Air for a backpack blower's fan enters through the gap between the fan casing and the carrying frame. We need the guard that closes the left half of this gap to leaves and clothing. A guard on the right closes the other half, up to the midline.

Datum: crank axis and casing seam; x right, y up, distances forward of the seam.
- The casing's rim lies 50 mm forward. It is 224 mm wide, from y −135 to 157, with corner radii of 66 mm below and 72 mm above.
- Bosses for 4.8 mm tapping screws stand level with it at (−103, −62), (−103, 70) and (−42, 148).
- The frame's nearest rails are 131 mm forward. The casing moves on rubber, so stay 4 mm clear of them. They stand at x −105, and at −78 and −46 across the top edge only, each 22 mm wide at its foot. Between them the frame's wall is 138 mm forward along the top edge and 136 to 138 mm along the bottom one.

Through this half pass 0.16 m³/s, at no more than 20 m/s. No opening in the guard may be wider than 7 mm. Outdoor use, wet and dusty; 30,000 a year.

The guard carries little load and stays cool, so injection-moulded PP with a 2.2 mm wall is enough.

It is half of a tube that follows the casing's rim and runs from 50 to 131.5 mm forward. At the rails, notches take its edge back to 126 mm, which leaves 5 mm over them, and stay 4 mm clear of their feet on each side. Between the rails the frame lies further off: an edge at 126 mm all round would leave slots of 10 to 12 mm along the top and bottom, where leaves get in. At 131.5 mm it leaves 4.5 to 6.5 mm. Along the top, one notch spans the outer two rails, whose feet are only 5 mm apart, and a tooth 2 mm wide stands between the inner two. A flange reaching 17 mm inward lies on the rim and takes the three screws through 5.4 mm holes.

The windows are 5.5 mm wide and 28 mm long, with 4.5 mm bars between them. Two rows of 24 in the side and two rows of 7 in the top make 62 windows, or 9,550 mm². At 0.16 m³/s the air passes them at 17 m/s. The bar between the rows ties the thin bars together at mid-length.

All side windows point straight sideways and all top windows straight up, even in the rounded corners, so two slides form them. The edge at the midline stops 0.3 to 1.2 mm short, so the two guards don't fight each other.

The model, in CadQuery:

```python
"""Left screen. Here z runs to the rear, so distances forward of the seam are negative."""

import cadquery as cq

CLEAR = 5.4
SKIRT_Z = 50
SCREEN_SCREWS, SCREEN_Z = [(103, -62), (103, 70), (42, 148)], 131.5
RAILS, NOTCH_W, NOTCH_Z = [(105, -150), (78, 100), (46, 100)], 30, 126  # the frame's rails: x, and the y they are notched from
SCREEN_WALL, WINDOW_W, WINDOW_PITCH, WINDOW_ROWS = 2.2, 5.5, 10, [(-86, -58), (-119, -91)]


def outline(z, inset):
    """The right half of the screen's outline at z, drawn in by inset and run on past the middle."""
    x, y0, y1 = 112 - inset, -135 + inset, 157 - inset
    r0, r1 = 66 - inset, 72 - inset
    return (
        cq.Workplane("XY", origin=(0, 0, z))
        .moveTo(-10, y0)
        .lineTo(x - r0, y0)
        .tangentArcPoint((r0, r0))
        .lineTo(x, y1 - r1)
        .tangentArcPoint((-r1, r1))
        .lineTo(-10, y1)
        .close()
    )


def screen_body(inset):
    z0, z1 = -SCREEN_Z - bool(inset), -SKIRT_Z - inset
    return outline(z0, inset - 1.3).extrude(z1 - z0, taper=1)


def side_windows():
    spots = [(88, y, z0) for y in range(-110, 130, WINDOW_PITCH) for z0, _ in WINDOW_ROWS]
    z0, z1 = WINDOW_ROWS[0]
    return cq.Workplane("XY").pushPoints(spots).box(32, WINDOW_W, z1 - z0, centered=False)


def top_windows():
    spots = [(x, 138, z0) for x in range(12, 80, WINDOW_PITCH) for z0, _ in WINDOW_ROWS]
    z0, z1 = WINDOW_ROWS[0]
    return cq.Workplane("XY").pushPoints(spots).box(WINDOW_W, 32, z1 - z0, centered=False)


def rail_notches():
    """They keep the front edge clear of the frame's rails; the outer rail crosses the bottom edge too."""
    spots = [(x - NOTCH_W / 2, y, -SCREEN_Z - 1) for x, y in RAILS]
    return cq.Workplane("XY").pushPoints(spots).box(NOTCH_W, 320, SCREEN_Z + 1 - NOTCH_Z, centered=False)


def make_right_screen():
    opening = outline(-SKIRT_Z - 3, 17).extrude(4)
    half = (
        cq.Workplane("XY", origin=(0, 0, -SCREEN_Z))
        .center((0.3 + 150) / 2, 15)
        .rect(150 - 0.3, 330)
        .extrude(SCREEN_Z - SKIRT_Z, taper=0.6)
    )
    screws = (
        cq.Workplane("XY", origin=(0, 0, -SKIRT_Z - 3))
        .pushPoints(SCREEN_SCREWS)
        .circle(CLEAR / 2)
        .extrude(4)
    )
    return (
        screen_body(0)
        .cut(screen_body(SCREEN_WALL))
        .cut(opening)
        .intersect(half)
        .cut(side_windows())
        .cut(top_windows())
        .cut(screws)
        .cut(rail_notches())
    )


result = make_right_screen().mirror("YZ")
```
